Background: a robot's elbow holds two drives whose axes cross at right angles; that crossing is the datum. The shoulder has to lift it, so mass counts.

- Elbow drive: flange face 141 mm to the side, body 140 mm in diameter, 12 M6 on a 158 mm circle, seam 198 mm across.
- Forearm drive: face 164 mm below, body 115 mm, 12 M5 on 132 mm, seam 176 mm across.
- On each neck: a rubber lip seal 7 mm wide at the seam, behind it a glued blue ring of 16 x 2 mm with a 3 mm pin in its gap, and a 5 mm dowel that clocks the drive.
- The gear cases go on from inside after the drives. They are up to 149 mm long and don't pass the drives' bores.
- The forearm is held by 12 more M5 screws on the same 132 mm circle, midway between the drive's own. They go in from inside the housing, with heads of 8.5 mm, and must be removable on site.
- Peak torque 802 N m at the side and 433 N m below, where 284 N m of tilt also acts.
- IP67, washed down. Yearly need: 800.

Access decides this shape. The gear cases can't enter by the necks, so the bowl is cut by a face tilted 45°, away from both necks, with an opening of 228 mm that takes the 149 mm cases easily. Six M5 screws and an O-ring close it. The screws stand inside that ring, so each has a small O-ring of its own, in a counterbore round its hole.

The forearm's screws need a straight way from inside. Twelve holes of 9.5 mm pass right through the lower ledge on the 132 mm circle, midway between the drive's tapped holes. They let the 8.5 mm heads through and leave 3.75 mm of metal to the 115 mm bore. Gear cases and motors later hide ten of these holes. On site the forearm is therefore turned by 60° at a time, which brings its screws in pairs under the two that stay free.

A cored sand casting in A356 suits the closed shell at this volume; both necks and the rim are milled. The wall is 5 mm to save mass, and metal is kept where the drives pull: ledges of 22 mm below and 20 mm at the side, deep enough for the M5 and M6 threads to stay blind. Blends of 24 mm lead the necks into the bowl. The side neck is thinner than the rest: 4.7 mm, and only 2.7 mm where the blue ring's seat runs 3 mm past the ledge. The peak torque of 802 N m shears that spot with about 5 MPa, which A356 bears easily, but a core that sits off centre thins it further. With the core 1 mm off, 1.7 mm is left, at about 8 MPa. The neck's wall is therefore measured by ultrasound before milling, and a casting with less than 3.7 mm there is rejected.

The model, in CadQuery:

```python
"""Elbow housing."""

import math
import cadquery as cq

LIGHT_WALL = 5
LEAD = 0.6  # lead-in chamfers
RING_WIDTH = 16
RING_THICK = 2
BOND = 0.05
ZERO_PIN = (3, 6)  # stands in each ring's gap
SEAL_DEPTH, SEAL_WIDTH = 6, 7
GROOVE_WIDTH = 2.8
GROOVE_DEPTH = 1.55
RING_WELL = (10.2, 1.15)
SINK = {4: 8, 5: 9.5, 6: 11, 8: 14}
COARSE = {3: 0.5, 4: 0.7, 5: 0.8, 6: 1, 8: 1.25, 12: 1.75, 16: 2}  # ISO 261
DRILL_POINT, JIG_POINT = math.tan(math.radians(20)), 0.6  # of the radius: carbide drills, and those of the drill press
DOWEL = 5
DOWEL_LENGTH = 12
DOWEL_OUT = 4
DOWEL_TIGHT = 0.02
ROLL_DOWEL = 8.5
MEDIUM = dict(flange_bolts=(158, 12, 6), body=140, ledge=20, dowel=0)
# the forearm's drive, which carries it on its output bearing. Its rim bolts are the forearm's screws, and go in through ledge and flange
ROLL = dict(flange_bolts=(132, 12, 5), body=115, ledge=22, dowel=ROLL_DOWEL, rim_bolts=(132, 12, 5))

# the elbow: each neck's radius, length and drive, then the bowl and its rim
DOWN, SIDE = (88, 164, ROLL), (99, 141, MEDIUM)
CENTRE, TILT, RIM, BLEND = (40, 4), 45, 133, 24
SCREWS, FIRST, SCREW = 6, -30, 5
BOWL = [(60, 0, 110), (25, 0, 129), (0, 0, 133), (-25, -5, 134), (-50, -13, 128), (-80, -19, 106), (-108, -22, 60)]
COVER_SCREW_INSET, COVER_GROOVE_INSET, RIM_LAND, RIM_DEPTH = 12, 4.5, 19, 17  # from the rim's edge; the last from its face

down_seat = cq.Plane((0, 0, -DOWN[1]), xDir=(1, 0, 0), normal=(0, 0, -1))
side_seat = cq.Plane((-SIDE[1], 0, 0), xDir=(0, 0, 1), normal=(-1, 0, 0))
cover_seat = cq.Plane(cq.Location((CENTRE[0], 0, CENTRE[1]), (0, TILT, 0)))
necks = [(down_seat, *DOWN), (side_seat, *SIDE)]


def circle_of(bolts, first=0):
    angles = [math.radians(first + k * 360 / bolts[1]) for k in range(bolts[1])]
    return [(bolts[0] / 2 * math.cos(a), bolts[0] / 2 * math.sin(a)) for a in angles]


def turned(*outline):
    """A body of revolution about Z from (radius, z) corners."""
    return cq.Workplane("XZ").polyline(outline).close().revolve(360, (0, 0, 0), (0, 1, 0)).val()


def disc(seat, r, low, high):
    return cq.Workplane(seat).workplane(offset=low).circle(r).extrude(high - low)


def lofted(rows):
    """A smooth body along Z through circles (z, x of the centre, radius)."""
    return cq.Solid.makeLoft([cq.Wire.makeCircle(r, cq.Vector(x, 0, z), cq.Vector(0, 0, 1)) for z, x, r in rows])


def inside(rows, wall):
    """The rows of the room within a lofted wall."""
    pairs = [(rows[max(k - 1, 0)], rows[min(k + 1, len(rows) - 1)]) for k in range(len(rows))]
    return [(z, x, r - wall * math.hypot(1, (b[2] - a[2]) / (b[0] - a[0]))) for (z, x, r), (a, b) in zip(rows, pairs)]


def creases(part):
    """The edges at which two curved faces meet at an angle."""
    curved = [(face, face.Edges()) for face in part.faces("not %PLANE").vals()]

    def sharp(edge):
        middle = edge.positionAt(0.5)
        normals = [face.normalAt(middle) for face, edges in curved if any(edge.isSame(e) for e in edges)]
        return len(normals) == 2 and math.degrees(normals[0].getAngle(normals[1])) > 3

    return part.edges().filter(sharp)


def drill(part, seat, points, d, depth, tap=False, sink=None, cone=DRILL_POINT):
    """Cuts a pattern of like blind holes, drilled down from the seat; sink is a counterbore's diameter and depth."""
    r = d / 2
    outline = [(0, 0)]
    if sink:
        outline += [(sink[0] / 2, 0), (sink[0] / 2, -sink[1]), (r, -sink[1])]
    else:
        outline += [(r, 0)]
    outline += [(r, -depth)]
    if tap:  # the tap drill goes three pitches deeper
        outline += [(r - COARSE[d] / 2, -depth), (r - COARSE[d] / 2, -depth - 3 * COARSE[d])]
    tool = turned(*outline, (0, outline[-1][1] - outline[-1][0] * cone))
    return part.cut(cq.Workplane(seat).pushPoints(points).eachpoint(lambda place: tool.moved(place), True))


# Two necks blended into a bowl, all still longer than their machined faces
skin = cq.Workplane(obj=lofted(BOWL).moved(cover_seat.location))
for seat, r, length, drive in necks:
    neck = cq.Solid.makeCylinder(r, length + 30, cq.Vector(0, 0, -length), cq.Vector(0, 0, 1))
    skin = skin.union(cq.Workplane(obj=neck.moved(seat.location)))
skin = creases(skin).fillet(BLEND)

# The inside, with a ledge for each drive and a rim for the cover
room = cq.Workplane(obj=lofted(inside(BOWL, LIGHT_WALL)).moved(cover_seat.location))
for seat, r, length, drive in necks:
    room_r = r - LIGHT_WALL + (0.3 if seat is side_seat else 0)
    neck = disc(cq.Plane.XY(), room_r, 2 - length, 0.1 - drive["ledge"]).faces(">Z").edges().fillet(3.5)
    room = room.union(cq.Workplane(obj=neck.val().moved(seat.location)))
room = room.cut(disc(cover_seat, 300, -RIM_DEPTH, 300))
for seat, r, length, drive in necks:
    room = room.cut(disc(seat, r + 30, -drive["ledge"], 60))
for seat, r, length, drive in necks:
    room = room.union(disc(seat, drive["body"] / 2, -drive["ledge"] - 1, 1))
room = room.union(disc(cover_seat, RIM - RIM_LAND, -RIM_DEPTH - 1, 1))

part = skin.cut(disc(cover_seat, 300, 0, 300)).cut(room)

# Each neck with its bore, its seats for seal and blue ring, its tapped holes, its dowel and its zero pin
for seat, r, length, drive in necks:
    bore = drive["body"] / 2
    band = -SEAL_WIDTH - RING_WIDTH
    face = turned(
        (0, -2), (bore - 2 + LEAD, -2), (bore + LEAD, 0),
        (r - SEAL_DEPTH, 0), (r - SEAL_DEPTH, -SEAL_WIDTH),
        (r - RING_THICK - BOND, -SEAL_WIDTH), (r - RING_THICK - BOND, band),
        (r + 14, band), (r + 14, 40), (0, 40),
    )
    part = part.cut(cq.Workplane(obj=face.moved(seat.location)))

    bolts = drive["flange_bolts"]
    part = drill(part, seat, circle_of(bolts, 180 / bolts[1]), bolts[2], bolts[2] + 7, tap=True)
    part = drill(part, seat, circle_of((bolts[0], 1), drive["dowel"]), DOWEL - DOWEL_TIGHT, DOWEL_LENGTH - DOWEL_OUT)
    if drive is ROLL:  # the holes through which the forearm's screws go in
        ways = cq.Workplane(seat).pushPoints(circle_of(ROLL["rim_bolts"]))
        part = part.cut(ways.circle(SINK[ROLL["rim_bolts"][2]] / 2).extrude(-ROLL["ledge"]))
    pin = cq.Plane(seat.toWorldCoords((r - RING_THICK, 0, -SEAL_WIDTH - RING_WIDTH / 2)), xDir=seat.zDir, normal=seat.xDir)
    part = drill(part, pin, [(0, 0)], ZERO_PIN[0] - DOWEL_TIGHT, ZERO_PIN[1] - RING_THICK, cone=JIG_POINT)

# The cover's groove and screws
groove_r = RIM - COVER_GROOVE_INSET
groove = (
    cq.Workplane(cover_seat)
    .workplane(offset=-GROOVE_DEPTH)
    .circle(groove_r + GROOVE_WIDTH / 2)
    .circle(groove_r - GROOVE_WIDTH / 2)
    .extrude(GROOVE_DEPTH + 1)
)
part = part.cut(groove)
cover_screws = circle_of((2 * (RIM - COVER_SCREW_INSET), SCREWS), FIRST)
part = drill(part, cover_seat, cover_screws, SCREW, SCREW + 6, tap=True, sink=RING_WELL)

result = part
```
